Cables to a forklift's lifting carriage run in a cable carrier that loops over the lift cylinder. Its fixed end needs a support on the mast. Measure forward from the rear face of the mast's middle tie, and up from its top, in mm.

- The tie is 25 deep. On its rear edge stands a welded bar, 15 thick and 80 high.
- The carrier's end bracket has two M5 screws, side by side at 57.5 and 85.5 forward, 235 up. Its foot is 46 by 50 high, and it fastens to a vertical face that runs fore and aft.
- The screws are 35 long and the bracket 26 thick.
- Allow for 100 N at the bracket in any direction, as the carrier jerks.
- Nothing may stand behind the tie's rear face.
- 150 a year, welded on before painting.

The bracket wants a fore-and-aft face 235 mm up and well ahead of the tie. One flat plate, standing on edge, gives foot, column and arm without a fold.

Its foot stands on the tie and is notched round the welded bar, so it can be welded along the bar's front and top as well. Above the bar the column is 35 mm deep. At the top an arm reaches forward to 99.5 mm, 50 mm high to match the bracket's foot. Its lower edge slopes back into the column with a 20 mm radius, which avoids a sharp corner where the arm pulls.

A sideways jerk is the worst case, since it bends the plate across its thickness. With 100 N acting 155 mm above the bar, a 10 mm plate sees 15,500 / (35 × 10² / 6) = 27 MPa. The same 10 mm gives the M5 screws 9 mm of thread, so no nuts are needed. S235, laser cut and tapped, is enough.

CAD program (FreeCAD, mm):

```python
"""Carrier post.

Drawn flat in the mast's coordinates: X runs to the rear, with the tie's rear face at X = 36.5; Y runs up, with the tie's top at Y = 895. Z is the plate's thickness.
"""

import FreeCAD as App
import Part
from FreeCAD import Vector

SIDES = (-1, 1)
MAST_Y = -40
CHANNEL = 103
MAST_BACK = MAST_Y + CHANNEL / 2
RIB = (12, 25)
TIE = 25
MID_TIE_Z = 870
TIE_WEB = (15, 80)
CARRIER_Y = -35
CARRIER_ENDS = (1130, 540)
CARRIER_PLATE = 10


def outline(*points, thickness):
    """A plate through the corners (u, v); (u, v, r) is a rounded corner."""
    corners = [Vector(p[0], p[1], 0) for p in points]
    plate = Part.Face(Part.makePolygon(corners + corners[:1])).extrude(Vector(0, 0, thickness))
    for p in points:
        if len(p) > 2:
            middle = Vector(p[0], p[1], thickness / 2)
            plate = plate.makeFillet(p[2], [e for e in plate.Edges if e.CenterOfMass.distanceToPoint(middle) < 0.001])
    return plate


def holes(shape, points, d, depth):
    """Holes from the XY plane along its normal; one at a thread's major diameter is tapped."""
    return shape.cut([Part.makeCylinder(d / 2, depth, Vector(x, y, 0)) for x, y in points])


def carrier_screws(z):
    return [(CARRIER_Y + s * 14, z) for s in SIDES]


z, foot, back = CARRIER_ENDS[0], MID_TIE_Z + TIE, MAST_BACK + RIB[1]
post = outline((MAST_BACK - 10, foot), (back - TIE_WEB[0], foot), (back - TIE_WEB[0], foot + TIE_WEB[1]), (back, foot + TIE_WEB[1]), (back, z + 25, 8),
               (CARRIER_Y - 28, z + 25, 8), (CARRIER_Y - 28, z - 25, 8), (MAST_BACK - 10, z - 80, 20), thickness=CARRIER_PLATE)
post = holes(post, carrier_screws(z), 5, CARRIER_PLATE)

result = post
Part.show(result)
```
